Three gears nest on one line behind a robot's elbow, and this is the middle one, 200 a year. Zero is the rear face of its front bearing, 55 × 80 × 13 mm, which this gear carries on its hub; the front gear's teeth end there too. Towards the rear, a 55 mm outer ring, 10 wide, of the next gear's bearing must sit inside this one at 20 to 30 mm, and that gear's teeth begin at 36. A 40 mm shaft comes in from the front, ends at 16 mm and drives by an 8 × 7 × 22 mm key. The pinion, 105 mm away, has 28 teeth of module 2.5 at 6 to 30 mm. Peak torque is 59 N m at about 1,100 rpm. We can't grind flanks.

The centre distance gives the teeth: 2 × 105 / 2.5 − 28 = 56. They match the pinion's 24 mm width, which leaves 6 mm of air to the gear on each side.

Nesting saves length. The front hub is ground to 55.02 mm, a press fit for the front bearing's inner ring, against a shoulder 62 mm across. The rear face is bored 55 mm and 10 deep, so the next bearing lies within the tooth width and its outer ring can slide.

The 40 mm bore is 31 mm long and takes the whole key. Over the keyway about 4 mm of wall is left under the bearing seat.

The tooth force is 59 N m / 70 mm = 0.85 kN, some 410 MPa on the flanks, which is easy for 42CrMo4. The steel comes tempered and the teeth are finish-hobbed on the ground bore, so there is no quench to distort them; gas-nitriding outside follows.

The part in CadQuery (millimetres):

```python
"""Bend gear. z runs towards the front; the brief's zero, the rear face of the front bearing, lies at z = -46."""

import math
import cadquery as cq

GRIP = 0.01  # the interference of the front bearing's inner ring, on the radius


def polar(radius, angle):
    return radius * math.cos(math.radians(angle)), radius * math.sin(math.radians(angle))


SHORT_KEY = (8, 7, 22, 4)  # DIN 6885 A: width, height, length, sunk
KEY_PLAY, KEY_SLIDE, BACKLASH = 0.3, 0.03, 0.15


def hub_keyway(shaft, key, start, end):
    width, height, _, sunk = key
    keyway_top = shaft / 2 + height - sunk + KEY_PLAY
    return (
        cq.Workplane("XY", origin=(0, 0, start))
        .center(keyway_top / 2, 0)
        .rect(keyway_top, width + KEY_SLIDE)
        .extrude(end - start)
    )


def tip(module, teeth):
    return module * (teeth / 2 + 1)


def flank(module, teeth):
    """Radius and half angle of an involute tooth gap, from the root to beyond the tip."""
    pressure, pitch = math.radians(20), module * teeth / 2
    base, root, top = pitch * math.cos(pressure), pitch - 1.25 * module, pitch + 1.1 * module
    middle = (math.pi * module + BACKLASH) / 4 / pitch - math.tan(pressure) + pressure
    return [
        (r, math.degrees(middle + math.tan(math.acos(base / r)) - math.acos(base / r)))
        for r in (root, 0.55 * root + 0.45 * top, top)
    ]


def tooth_gaps(module, teeth, start, end):
    """What is cut away around the spur teeth, one of them on +x."""
    points, step = flank(module, teeth), 360 / teeth
    root, root_angle = points[0]
    waste = (
        cq.Workplane("XY", origin=(0, 0, start))
        .circle(tip(module, teeth) + 2 * module)
        .moveTo(*polar(root, -0.5 * step + root_angle))
    )
    for k in range(teeth):
        rising = [polar(r, (k - 0.5) * step + a) for r, a in points]
        falling = [polar(r, (k + 0.5) * step - a) for r, a in points]
        waste = (
            waste.threePointArc(rising[1], rising[2])
            .lineTo(*falling[2])
            .threePointArc(falling[1], falling[0])
        )
        if k < teeth - 1:
            waste = waste.lineTo(*polar(root, (k + 0.5) * step + root_angle))
    return waste.close().extrude(end - start)


BEND_TUBE = (40, 29)
MODULE, TEETH = 2.5, 56
GEAR_TIP = tip(MODULE, TEETH)
BEND_GEAR = [
    (20, -34), (21, -33),
    (26.5 + GRIP, -33), (27.5 + GRIP, -34),
    (27.5 + GRIP, -46), (31, -46), (31, -52),
    (GEAR_TIP - 1, -52), (GEAR_TIP, -53),
    (GEAR_TIP, -75), (GEAR_TIP - 1, -76),
    (28.3, -76), (27.5, -75.2),
    (27.5, -66), (24, -66), (24, -64), (20, -64),
]

result = (
    cq.Workplane("XZ")
    .polyline(BEND_GEAR)
    .close()
    .revolve(360, (0, 0, 0), (0, 1, 0))
    .cut(tooth_gaps(MODULE, TEETH, -76, -52))
    .cut(hub_keyway(BEND_TUBE[0], SHORT_KEY, -64, -33))
)
```
